Distances run down the tube's axis from the lower face of the plate that holds it.

- Purpose: house the two nested springs that carry a prosthetic forearm's weight, guide their piston, and hold the adjusting wheel.
- Plate: 8 mm thick, tapped M22 x 1.
- Piston: 17.94 mm across. It slides 11 mm, and its lower shoulder moves between -2 and 9 mm.
- Outer spring: 17 mm across. Both springs together push with up to 531 N.
- Seat with thrust bearing: 17.4 mm across. Its lower end is set anywhere from 55 to 60 mm.
- Wheel: M6 screw. Its disc's upper face is set from 66 to 71 mm.
- Around the tube, from 30 mm on, there is a bore of 25.4 mm.
- The tube is fitted last of these parts, before the shell with that bore slides on, and with the elbow folded, which lets the piston stand at its upper end. Fully home, with the wheel backed off, the springs are already pressed by 4.5 mm.
- 120 a year.

The awkward moment is assembly: the springs push back before the tube is home. The thread's nose reaches 9.5 mm above the flange, so it catches about 4 mm before the springs touch. From there the thread does the pressing. The 25 mm flange has two flats, 22 mm apart, for a spanner.

The tube is turned from 6061. Below the flange it is 19.6 mm outside. The bore is 18 mm down to 30 mm, where the piston runs with 0.06 mm of play, and 17.8 mm beyond. The thinnest wall is 0.8 mm, and 531 N over its 47 mm² gives 11 MPa, so more metal would only add mass.

The floor lies at 60.2 mm, just past the bearing when the wheel is backed right off. The M6 thread runs through the remaining 5.8 mm. The tube ends at 66 mm, where the wheel's disc meets it and stops the adjustment. An undercut behind the M22 thread lets the flange seat flat.

The model, in build123d:

```python
"""Spring tube. z runs down its axis, and the lower face of the plate is at z = 120."""

from build123d import *

def groove(rim, floor, ends):
    """The corners of a groove in a turned profile; profiles are lists of radius and height."""
    return (rim, ends[0]), (floor, ends[0]), (floor, ends[1]), (rim, ends[1])


PISTON_BORE = 18
PISTON_RUN = 150
TUBE_FLOOR = 180.2
WHEEL_S = 187
WHEEL_SCREW = 6
TUBE_END = WHEEL_S - 1
TUBE_THREAD, TUBE_NOSE, TUBE_FLANGE, TUBE_FLATS = 22, (110.5, 118.3), (120, 124), 22
SPRING_TUBE = ((9.4, TUBE_NOSE[0]), (10.3, TUBE_NOSE[0]), (TUBE_THREAD / 2, 111.2), *groove(TUBE_THREAD / 2, 10.2, (TUBE_NOSE[1], TUBE_FLANGE[0]))[:3], (12.5, TUBE_FLANGE[0]), (12.5, TUBE_FLANGE[1]), (9.8, TUBE_FLANGE[1]),
               (9.8, TUBE_END - 0.5), (9.3, TUBE_END), (WHEEL_SCREW / 2, TUBE_END), (WHEEL_SCREW / 2, TUBE_FLOOR), (8.9, TUBE_FLOOR), (8.9, PISTON_RUN), (PISTON_BORE / 2, PISTON_RUN), (PISTON_BORE / 2, 110.9))


def outline(corners, plane=Plane.XY):
    """A polygon; a third number rounds that corner."""
    with BuildSketch(plane) as sketch:
        Polygon(*[c[:2] for c in corners], align=None)
        for x, y, radius in (c for c in corners if len(c) == 3):
            fillet(sketch.vertices().sort_by_distance((x, y, 0))[0], radius)
    return sketch.sketch


def lathe(profile):
    """The half section (r, z) of a turned piece."""
    return outline(profile, Plane.XZ)


profile = SPRING_TUBE
width = TUBE_FLATS
ends = TUBE_FLANGE

with BuildPart() as piece:
    revolve(lathe(profile), Axis.Z)
    with Locations(*[(0, way * (width / 2 + 5), sum(ends) / 2) for way in (-1, 1)]):
        Box(40, 10, ends[1] - ends[0], mode=Mode.SUBTRACT)

result = piece.part
```
